This piece carries the force of the tilt cylinder into the body of a harvester head, 150 a year. Take the tilt pin's axis as datum. The pin, 60 mm thick, runs right across the piece's plane. The cylinder's eye boss, 72 mm outside, sits 44.5 mm behind and 122.2 mm below it, inside a rod fork with a 47 mm slot. The body's rear plate stands 250 mm in front, the saw deck lies 500 mm below, and between them is the chain oil tank: its roof's underside is 28 mm above the datum and its rear wall lies 110 to 122 mm in front. The cylinder pushes with 141 kN and pulls with 96 kN, and its direction turns through a wide arc as the head tilts. Oil must pass freely from one side of the tank to the other.

A lug welded only to the tank's rear wall would bend that thin wall. So the crank is one upright 25 mm plate that runs through the tank to the rear plate. Deck, roof, walls and rear plate then take the force along their seams, whichever way the cylinder points.

It is laser cut from S355. The end round the boss has a 54 mm radius, which leaves 17.8 mm each side of the 72.4 mm hole. Pulled, that is 96 kN / (2 × 17.8 × 25) = 108 MPa, without counting the boss. A hollow of 45 mm radius clears the tilt pin by 15 mm. The top edge steps up where the roof ends, so roof and wall both meet the plate squarely.

The plate divides the tank, so four 60 mm holes at different heights let the oil level out.

The model, in build123d:

```python
"""Tilt crank. It runs through the tank to the rear plate, so that roof, deck and walls take the cylinder's force along their seams.

It is drawn in the head's own measures: x runs to the rear and y up, and the tilt pin's axis is at TILT_AT, not at the origin.
"""

import math
from build123d import *

REAR_Y = 225
REAR_T = 15
BACK = REAR_Y + REAR_T
DECK_Z, DECK_T = 265, 15
DECK_TOP = DECK_Z + DECK_T
TANK_Z, TANK_Y, TANK_T = 808, 368, 12  # the tank roof's underside, the rear wall's front face, and the thickness of both
WELD_PLAY = 0.4
LUG_T = 25
TILT_AT = (490, 780)
CRANK_R = 130
CRANK_ANGLE = -70
CRANK_BOSS = (72, 45)


def polar(r, angle, about=(0, 0)):
    return (about[0] + r * math.cos(math.radians(angle)), about[1] + r * math.sin(math.radians(angle)))


def facing_up(edges):
    face = Face(Wire(edges))
    return face if face.normal_at().Z > 0 else -face


def joined(runs):
    edges = []
    for run, following in zip(runs, runs[1:] + runs[:1]):
        edges += [Edge.make_three_point_arc(*run)] if len(run) == 3 else []
        edges += [Edge.make_line(run[-1], following[0])] if (Vector(run[-1]) - Vector(following[0])).length > 1e-6 else []
    return facing_up(edges)


def wrap(circles):
    """The face inside a belt that runs anticlockwise round circles (x, y, r); r is negative for a hollow and 0 for a corner."""
    ways = [math.degrees(math.atan2(b[1] - a[1], b[0] - a[0]) + math.asin((a[2] - b[2]) / math.dist(a[:2], b[:2])))
            for a, b in zip(circles, circles[1:] + circles[:1])]
    runs = []
    for k, (x, y, r) in enumerate(circles):
        sweep = (ways[k] - ways[k - 1]) % 360 - 360 * (r < 0)
        runs.append([polar(r, ways[k - 1] - 90 + sweep * f, (x, y)) for f in ((0, 0.5, 1) if r else (0,))])
    return joined(runs)


def holes(places, d):
    with Locations(*places):
        Hole(d / 2)


CRANK_AT = polar(CRANK_R, CRANK_ANGLE, TILT_AT)

y, z = TANK_Y + TANK_T, TANK_Z + TANK_T
with BuildPart() as part:
    extrude(wrap([(BACK, DECK_TOP, 0), (y, DECK_TOP, 0), (*CRANK_AT, 54), (*TILT_AT, -45), (y, z, 0), (TANK_Y, z, 0), (TANK_Y, TANK_Z, 0), (BACK, TANK_Z, 0)]), LUG_T)
    holes([CRANK_AT], CRANK_BOSS[0] + WELD_PLAY)
    holes([(300, level) for level in (340, 480, 620, 745)], 60)  # for the chain oil

result = part.part
```
